Design the floor of the parcel drawer in a small cargo aircraft. Datum: x left from the aircraft's middle, y aft from the nose, z up from the ground. The parcel is 180 wide, lies at z 170, between y 459 and 760, and weighs 5 kg; at 5.7 g it presses with 280 N.

The floor slides sideways in two runners, on frames whose faces are at y 446 and 790. Each runner has a channel 4.9 high and grips the floor's ends at y 452 and 784, reaching 3.5 over them. A tooth at x -38 to -43 hangs 1.6 into the channel and must catch the floor when it is drawn 108 to the right. A bearer supports it at y 618, from x -50 to its left edge.

The fuselage's surface is about 98 from the middle at the front end, 97 at y 618 and 88 at the rear. The right edge joins the hatch's inside. Two end boards have tenons 30 × 3 at x ±35, y 457.5 and 761.5. Two 20 mm straps pass at y 534.5 and 684.5, and come up 84 to each side of the middle. We need 150 a year.

The floor is a flat plate with many openings, so I laser it from 3 mm birch plywood and varnish it.

The bearer halves the span to 166 mm. The parcel's 280 N then makes 3.2 N m over the bearer, or about 15 MPa if only the 145 mm that lie on it carry this. Four windows of 50 × 40 save weight. At the edge nearest the bearer they leave some 60 mm of wood in that width under 2.2 N m, which is 24 MPa. Birch plywood of three plies bears about 40 along its face grain, but only some 10 across it, so the floor must be cut with its face grain fore and aft.

The right edge follows the hatch's inside with 0.1 for adhesive. The left edge stays 2 mm under the fuselage's surface, so it clears the shell, and its corners are rounded by 3 to find the runners.

A notch at x 60 to 70 in each end is 3.9 deep. After 108 of travel its edge stands at x -38, where the tooth drops in. Mortises have 0.3 of play, and the strap slots are 3 × 22. These open 3 inside the parcel's flanks, so the straps' ends are laid outward before it is set down.

The model, in CadQuery:

```python
"""Cargo floor. Its right edge is bonded to the hatch, and its left one goes first into the runners.

x and y are the aircraft's; the underside is drawn at z = 0 and lies at z 167 in the aircraft."""

import math
import cadquery as cq

SIDES = (1, -1)  # left, right
GLUE = 0.1  # bond line
SLIDE = 0.4
PLY = 3
FUSELAGE = tuple((*row, 2.3) for row in (
    (-4, 6, 204, 216), (-2, 16, 200, 223), (4, 29, 194, 235), (16, 46, 187, 251), (56, 75, 169, 284), (126, 98, 151, 319),
    (226, 114, 136, 352), (356, 120, 127, 373), (516, 121, 121, 384), (696, 117, 123, 385), (876, 107, 140, 383),
    (1076, 88, 182, 379), (1276, 65, 230, 372), (1446, 47, 264, 362), (1616, 33, 285, 351), (1770, 25, 293, 343)))
LID = 1  # walls of canopy and hatch
TENON_PLAY = 0.3
TENON = 30
PARCEL, BAY_MIDDLE, FLOOR_Z, FLOOR_Y, FLOOR_CLEAR = (180, 300, 105), 609.5, 170, (452, 784), 2  # the floor's top, its ends, and how far its inner edge lies under the left shell's surface
END_BOARD_TENON_X = 35
CARGO_STRAP_X = 84
CARGO_STRAP_Y = (BAY_MIDDLE - 75, BAY_MIDDLE + 75)
FLOOR_WINDOW, FLOOR_WINDOW_X, FLOOR_WINDOW_Y = (50, 40), 40, (BAY_MIDDLE - 40, BAY_MIDDLE + 40)  # they lighten the floor between bearer and straps
RUNNER_LIPS = (8, 3.5)
NOTCH_X = (60, 70)
STRAP_WIDTH = 20


def span(middle, size):
    return middle - size / 2, middle + size / 2


def paired(x, *ys):
    return [(side * x, y) for side in SIDES for y in ys]


def faired(rows, count=1200):
    """Rows at fine, even steps on curves that pass through the given ones and never overshoot them."""
    steps = [math.hypot(b[0] - a[0], max(abs(v - u) for u, v in zip(a[1:4], b[1:4]))) for a, b in zip(rows, rows[1:])]
    rates = [[(v - u) / h for u, v in zip(a, b)] for a, b, h in zip(rows, rows[1:], steps)]
    slopes = [rates[0], *([2 * p * q / (p + q) if p * q > 0 else 0 for p, q in zip(a, b)] for a, b in zip(rates, rates[1:])), rates[-1]]
    fine = []
    for i in range(count):
        s, k = i * sum(steps) / (count - 1), 0
        while k < len(steps) - 1 and s > steps[k]:
            s, k = s - steps[k], k + 1
        t, h = s / steps[k], steps[k]
        fine.append(tuple((1 + 2 * t) * (1 - t) ** 2 * a + t * (1 - t) ** 2 * h * p + t * t * (3 - 2 * t) * b + t * t * (t - 1) * h * q
                          for a, b, p, q in zip(rows[k], rows[k + 1], slopes[k], slopes[k + 1])))
    return fine


FAIRED_FUSELAGE = faired(FUSELAGE)


def row_index(rows, at):
    return min(max(sum(row[0] < at for row in rows), 1), len(rows) - 1)


def row_at(rows, at):
    k = row_index(rows, at)
    a, b = rows[k - 1:k + 1]
    return tuple(u + (v - u) * (at - a[0]) / (b[0] - a[0]) for u, v in zip(a, b))


def oval(rows, y, wall=0):
    """Half width, middle height, half height and fullness of a body at y, a wall's thickness under its surface."""
    here, next_to = row_at(rows, y), row_at(rows, y + 0.5)
    half, low, high = (here[i] + sign * wall * math.hypot(1, 2 * (next_to[i] - here[i])) for i, sign in ((1, -1), (2, 1), (3, -1)))
    return half, (low + high) / 2, (high - low) / 2, here[4]


def half_width(y, z, wall):
    half, middle, height, n = oval(FAIRED_FUSELAGE, y, wall)
    return half * max(1 - abs((z - middle) / height) ** n, 0) ** (1 / n)


END_BOARD_Y = span(BAY_MIDDLE, PARCEL[1] + 1 + PLY)


def deck_half(y, z, wall, thickness=PLY):
    return min(half_width(y, z, wall), half_width(y, z + thickness, wall))


def deck_outline(y0, y1, z, left_wall, right_wall):
    """A level plate between the fuselage's walls."""
    ys = [y0 + (y1 - y0) * (k / 12) ** 1.5 for k in range(13)]
    left = [(deck_half(y, z, left_wall), y) for y in ys]
    right = [(-deck_half(y, z, right_wall), y) for y in reversed(ys)]
    return (
        cq.Workplane("XY")
        .moveTo(*left[0])
        .spline(left[1:], includeCurrent=True)
        .lineTo(*right[0])
        .spline(right[1:], includeCurrent=True)
        .close()
    )


def windows(places, width, height, corner=8):
    return cq.Workplane("XY").pushPoints(places).rect(width, height).extrude(PLY).edges("|Z").fillet(corner)


z = FLOOR_Z - PLY
result = (
    deck_outline(*FLOOR_Y, z, left_wall=FLOOR_CLEAR, right_wall=LID + GLUE)
    .extrude(PLY)
    .edges("|Z")
    .filter(lambda e: e.Center().x > NOTCH_X[1])
    .fillet(3)
    .pushPoints([(sum(NOTCH_X) / 2, y) for y in FLOOR_Y])
    .rect(NOTCH_X[1] - NOTCH_X[0], 2 * (RUNNER_LIPS[1] + SLIDE))
    .cutBlind(PLY)
    .pushPoints(paired(END_BOARD_TENON_X, *END_BOARD_Y))
    .rect(TENON + TENON_PLAY, PLY + TENON_PLAY)
    .cutBlind(PLY)
    .cut(windows(paired(CARGO_STRAP_X + 1.5, *CARGO_STRAP_Y), 3, STRAP_WIDTH + 2, 1))
    .cut(windows(paired(FLOOR_WINDOW_X, *FLOOR_WINDOW_Y), *FLOOR_WINDOW))
)
```
